Please design the cover that closes the cable room under a paint robot's foot. The room is flushed with air at up to 3 mbar, and this cover keeps the air in. The foot stands flat on the booth floor, so nothing may reach below the floor plane.

Datum: the foot's vertical axis, x forward. The casting has a recess 7 mm deep from the floor plane. In plan it is a circle of radius 176 joined to a duct 196 wide that runs back to x = -353, with 12 mm corner radii. The opening inside it is a circle of radius 154 with a duct up to 148 wide, back to x = -337. The ledge between has nine M5 threads: five at radius 164, at 0°, ±60° and ±120°, and four at x = -210 and -340, y = ±86. Expect damp and solvent. 300 a year.

The pressure is slight: 300 Pa on about 0.1 m² is 30 N, or some 3 N a screw. So a flat sheet is enough, and depth is what matters. I take 2 mm S235, laser-cut and zinc-plated against the damp.

With M5 button heads 2.75 mm high, sheet and heads use 4.75 of the 7 mm, which leaves 2.25 mm above the floor.

The outline follows the recess with 3 mm of gap all round, so the raw casting's edge can vary. It still overlaps the ledge by 19 mm round the circle, 21 mm along the duct and 13 mm at its end, room for a bed of sealant. The nine holes are 5.5 mm. There are no folds or ribs, so the laser makes the whole shape.

The part in FreeCAD (millimetres):

```python
"""Foot lid."""

import math

import FreeCAD as App
import Part
from FreeCAD import Vector

CLEAR = {3: 3.4, 4: 4.5, 5: 5.5, 6: 6.6, 8: 9, 10: 11, 12: 13.5, 16: 17.5, 20: 24}
FOOT_LID = 2


def corners(centre, *sizes):
    return [centre + Vector(i * w / 2, k * h / 2, 0) for w, h in sizes for i in (-1, 1) for k in (-1, 1)]


def ring(circle, count, start=0):
    angles = [math.radians(start + 360 * k / count) for k in range(count)]
    return [Vector(circle / 2 * math.cos(a), circle / 2 * math.sin(a), 0) for a in angles]


FOOT_LID_HOLES = ring(328, 6)[:3] + ring(328, 6)[4:] + corners(Vector(-275, 0, 0), (130, 172))


def keyhole(radius, half, rear, thickness):
    """The foot's cable room in plan: a circle with a duct to the rear."""
    x = -math.sqrt(radius**2 - half**2)
    start, end = Vector(x, -half, 0), Vector(x, half, 0)
    arc = Part.Arc(start, Vector(radius, 0, 0), end).toShape()
    duct = Part.makePolygon([end, Vector(rear, half, 0), Vector(rear, -half, 0), start])
    body = Part.Face(Part.Wire([arc] + duct.Edges)).extrude(Vector(0, 0, thickness))
    upright = [e for e in body.Edges if e.BoundBox.ZLength > thickness / 2]
    return body.makeFillet(12, upright)


thickness = FOOT_LID
holes = FOOT_LID_HOLES
d = CLEAR[5]

plate = keyhole(173, 95, -350, thickness)
for hole in holes:
    plate = plate.cut(Part.makeCylinder(d / 2, thickness + 2, hole - Vector(0, 0, 1)))

result = plate
Part.show(result)
```
